Each rubber track of a gutter robot runs round a free wheel at the front, which makes 80,000 wheels a year. Zero is the track's middle, and outward is positive. The track is 16.5 wide, and the inside of its band must run at 21.25 mm radius. It has two rows of inner teeth, 2.25 high, with a 3.2 mm gap between them at zero.

The wheel turns on a fixed 6 mm steel stub, on a bronze bush 6 × 10 × 6. A 12 mm boss of the hull ends at −2.95, and a 9 mm washer under an M3 screw holds the wheel at 4.85. The screw's head reaches 8.05, and nothing may stand beyond 8.25, where the gutter wall begins to rub. Speed is 48 rpm in water and grit. If the track wedges, both runs can pull with 45 N.

The track tells me the rim. A ridge 2.4 wide and 21.2 in radius runs in the gap between the teeth with 0.4 mm a side, so the track can't walk off. Beside it the rim is 18.95 in radius and just clears the tooth tips. It needs no teeth of its own.

I mould the wheel in acetal, which hardly swells in water. The bush presses into a 9.92 mm seat from outside, against a lip that stops the wheel from sliding off it. At 2 × 45 = 90 N the bush carries 90 / (6 × 6) = 2.5 MPa.

The outer face is dished and ends at 8.0, with a well for washer and screw. Hub and bush end at 4.7, so the wheel can slide 0.15 to the washer, and its face then stands at 8.15, 0.1 within the limit. A face at 8.2 would slide out to 8.35, 0.1 beyond it. The web is 1.5 to 1.6 mm thick, and six ribs tie rim and hub together on the hull side. The gate sits on a small flat of the ridge, so that its stub can't touch the track.

The model, in FreeCAD:

```python
"""Idler. A lip behind the bush keeps the wheel on it."""

import math
import FreeCAD as App
import Part
from FreeCAD import Vector

DRAFT = 0.6
BAND_R = 21.25
TOOTH_H = 2.25
RIDGE_W = 2.4  # the wheels' middle ridge runs between the two rows of teeth
GATE_FLAT = BAND_R - 0.4  # on the ridge, so that the gate's stub clears the track
WHEEL_W = 14.6
HUB_END = 4.7
IDLER_HUB = -2.5
IDLER_BUSH_L, BUSH_PRESS = 6, 0.08
AXLE_D = 6
BUSH_D = 10


def rectangle(x0, x1, y0, y1, z):
    """A closed rectangular wire at height z."""
    return Part.makePolygon([Vector(x0, y0, z), Vector(x1, y0, z), Vector(x1, y1, z), Vector(x0, y1, z), Vector(x0, y0, z)])


def wheel_body(hub_d, hub):
    """Rim, ridge, dished face and ribs; z points away from the hull, from the track's middle."""
    rim_r, half = BAND_R - TOOTH_H - 0.05, WHEEL_W / 2
    corners = [(0, hub), (hub_d / 2, hub), (hub_d / 2 + 0.1, 2.3), (7.2, 2.3), (7.3, 6.2), (rim_r - 2, 4.8), (rim_r - 1.85, -half), (rim_r - 0.08, -half),
               (rim_r, -RIDGE_W / 2), (BAND_R - 0.05, -RIDGE_W / 2), (BAND_R - 0.05, RIDGE_W / 2), (rim_r, RIDGE_W / 2), (rim_r - 0.08, half - 0.3), (15, half - 0.3),
               (14.6, half - 0.7), (6.2, half + 0.7), (5.4, half + 0.7), (5.3, HUB_END), (0, HUB_END)]  # the face leaves room for the wheel's slide to its washer
    profile = Part.makePolygon([Vector(r, 0, z) for r, z in corners + corners[:1]])
    body = Part.Face(profile).revolve(Vector(0, 0, 0), Vector(0, 0, 1), 360)

    # round the rim's outer edge
    rim_edge = [e for e in body.Edges if isinstance(e.Curve, Part.Circle)
                and abs(e.Curve.Radius - (rim_r - 0.08)) < 1e-3 and abs(e.Curve.Center.z - (half - 0.3)) < 1e-3]
    body = body.makeFillet(0.6, rim_edge)

    # ribs, narrowing toward the hub's end
    root, tip = 6.4, hub + 0.5
    taper = abs(tip - root) * math.tan(math.radians(DRAFT))
    x0, x1, y = 6.4, rim_r - 1.2, 0.7
    rib = Part.makeLoft([rectangle(x0, x1, -y, y, root),
                         rectangle(x0 + taper, x1 - taper, -y + taper, y - taper, tip)], True, True)
    ribs = [rib.rotated(Vector(0, 0, 0), Vector(0, 0, 1), 60 * k) for k in range(6)]
    body = body.multiFuse(ribs).removeSplitter()

    gate = Part.makeBox(BAND_R + 1 - GATE_FLAT, 12, 2 * RIDGE_W, Vector(GATE_FLAT, -6, -RIDGE_W))
    return body.cut(gate)


wheel = wheel_body(13.6, IDLER_HUB)

bush_r = (BUSH_D - BUSH_PRESS) / 2
wheel = wheel.cut(Part.makeCylinder(bush_r, IDLER_BUSH_L, Vector(0, 0, HUB_END - IDLER_BUSH_L)))
wheel = wheel.cut(Part.makeCone(bush_r, bush_r + 0.5 * math.tan(math.radians(30)), 0.5, Vector(0, 0, HUB_END - 0.5)))
wheel = wheel.cut(Part.makeCylinder((AXLE_D + 1) / 2, HUB_END - IDLER_HUB, Vector(0, 0, IDLER_HUB)))

result = wheel.removeSplitter()
Part.show(result)
```
